A motor's crank has to move a fin's lever further aft, and this piece connects them. Crank and fin shaft are parallel, 283 mm apart along the hull. In mid position both arms point the same way, square to the hull: the crank's pin is 25 mm from its shaft, the lever's 40 mm from the fin shaft.

The fin swings 20 degrees each way, and the crank about 33. At each end an 8 mm pin with a 10 mm shoulder runs in a bought plastic bush, which is pressed into your part: 10 mm outside, 9.5 long, with a 1 mm flange. The force reaches 780 N, push or pull, at the ends of travel. It all runs in sea water inside the tail, where weight is unwelcome. Quantity: 48 a year.

The pins lie √(283² + 15²) = 283.4 mm apart, and that fixes the length. Thickness follows from the pins: 8 mm plus the bush's flange leaves a millimetre free on the 10 mm shoulder, half of which the bush's far end takes up.

A straight flat bar, 12 wide, is enough. Pushed, it would buckle sideways at π² x 69,000 x 512 / 283.4² = 4.3 kN, over five times the load. Pulled, the weakest place is beside a bush, where the 16 mm eye leaves 6 x 8 mm of metal: 16 MPa.

With stresses so low, steel would only add weight to the tail. The link is laser-cut from 6061 plate, its 10 mm holes are finished in a jig so that the bushes hold and the length repeats, and it is anodised against the sea.

CAD program (CadQuery, mm):

```python
"""Link."""

from math import hypot
import cadquery as cq

MID_END = 2315
END_RING_T = 45
FIN_Y = 2675
CRANK = 25
TILLER = 40
LINK_T = 8
LINK_W = 12
DRIVE_W = 64
TAIL_FACE = MID_END + END_RING_T
DRIVE_Y = TAIL_FACE + DRIVE_W / 2
LINK_LENGTH = hypot(FIN_Y - DRIVE_Y, TILLER - CRANK)

ENDS = [(0, 0), (LINK_LENGTH, 0)]

link = (
    cq.Workplane("XY")
    .center(LINK_LENGTH / 2, 0)
    .rect(LINK_LENGTH, LINK_W)
    .extrude(LINK_T)
    .union(cq.Workplane("XY").pushPoints(ENDS).circle(8).extrude(LINK_T))
    .cut(cq.Workplane("XY").pushPoints(ENDS).circle(5).extrude(LINK_T))
)

result = link
```
